- Locks a sliding rack in a crimper's ratchet, then lets it return after a full stroke.
- Datum: its shaft, which has a 2.85 mm square and also carries a release knob; the rack lies toward -x.
- Tooth crests pass 4.3 mm from the shaft. Teeth are 0.55 mm deep at 1.5 mm pitch. Beyond both ends of the teeth there is at least 6.8 mm of room.
- It works between walls 2.95 mm apart.
- A spring with a 0.3 mm wire hook pulls it upright from an anchor at (8.4, -13.2).
- A fixed peg, 2 mm across, stands at (-0.65, 4.76). It must limit the knob to about 62° either way from upright.
- Load: 640 N along the rack, when leaning.
- 50,000 a year.

To lock, the pawl must be longer than the space over the teeth; to let go, shorter than the space past them. I make it 6.4 mm from shaft to tip, between 4.3 and 6.8 mm. In a tooth it leans about 42°, so 640 N along the rack becomes 640 / sin 42°, about 950 N along the pawl.

The nose tapers at 14° a side to a 0.2 mm radius that seats in the tooth. At 0.8 mm behind the tip it is 0.7 mm wide and 2.7 mm thick: 950 / 1.9 = 500 MPa. I therefore use 42CrMo4, hardened. Metal injection moulding forms the nose, the square and the thin tail in one shot.

The hub is 7 mm across, leaving 1.4 mm outside the square's corners. A 1 mm thick tail points at the spring's anchor, with its eye 5 mm out, so the spring centres the pawl from either side. Turned one way the nose meets the peg; turned the other, a 2 mm wide lug does.

The model, in CadQuery:

```python
"""Pawl. Upright, with its nose toward -x."""

from math import asin, atan2, cos, degrees, hypot, radians, sin, tan
import cadquery as cq

PLAY = 0.1
PEG = 2
PAWL_AT = (-10.4, 6.2)
SQUARE = 2.85
PAWL_T, PAWL_HUB, PAWL_REACH, PAWL_TIP, PAWL_FLANK, PAWL_TAIL, TAIL_W = 2.7, 7, 6.2, 0.2, 14, 5, 2.6
LIFT = 62
LIFT_STOP_R = 4.8
ANCHOR = (-2, -7)


def turned(point, angle, about=(0, 0)):
    x, y, a = point[0] - about[0], point[1] - about[1], radians(angle)
    return about[0] + x * cos(a) - y * sin(a), about[1] + x * sin(a) + y * cos(a)


PAWL_POINT = PAWL_REACH + PAWL_TIP / sin(radians(PAWL_FLANK))
LIFT_STOP_ANGLE = LIFT - PAWL_FLANK + degrees(asin((PEG / 2 + PAWL_POINT * sin(radians(PAWL_FLANK))) / LIFT_STOP_R))
PAWL_LUG = turned((-LIFT_STOP_R, 0), -LIFT_STOP_ANGLE - LIFT - degrees(asin(PEG / LIFT_STOP_R)))
TAIL_ANGLE = degrees(atan2(ANCHOR[1] - PAWL_AT[1], ANCHOR[0] - PAWL_AT[0]))


def arm(end, width, thickness):
    """A round-ended arm from the pawl's axis to end, centred on z = 0."""
    x, y = end
    return (
        cq.Workplane("XY", origin=(x / 2, y / 2, -thickness / 2))
        .slot2D(hypot(x, y) + width, width, degrees(atan2(y, x)))
        .extrude(thickness)
    )


root = PAWL_POINT * tan(radians(PAWL_FLANK))
eye = turned((PAWL_TAIL, 0), TAIL_ANGLE)

nose = (
    cq.Workplane("XY", origin=(0, 0, -PAWL_T / 2))
    .polyline([(-PAWL_POINT, 0), (0, -root), (0, root)])
    .close()
    .extrude(PAWL_T)
    .edges("<X")
    .fillet(PAWL_TIP)
)

result = (
    cq.Workplane("XY", origin=(0, 0, -PAWL_T / 2))
    .circle(PAWL_HUB / 2)
    .extrude(PAWL_T)
    .union(nose)
    .union(arm(PAWL_LUG, PEG, PAWL_T))
    .union(arm(eye, TAIL_W, 1))
    .cut(cq.Workplane("XY").box(SQUARE + PLAY, SQUARE + PLAY, PAWL_T))
    .pushPoints([eye])
    .circle(0.5)
    .cutThruAll()
)
```
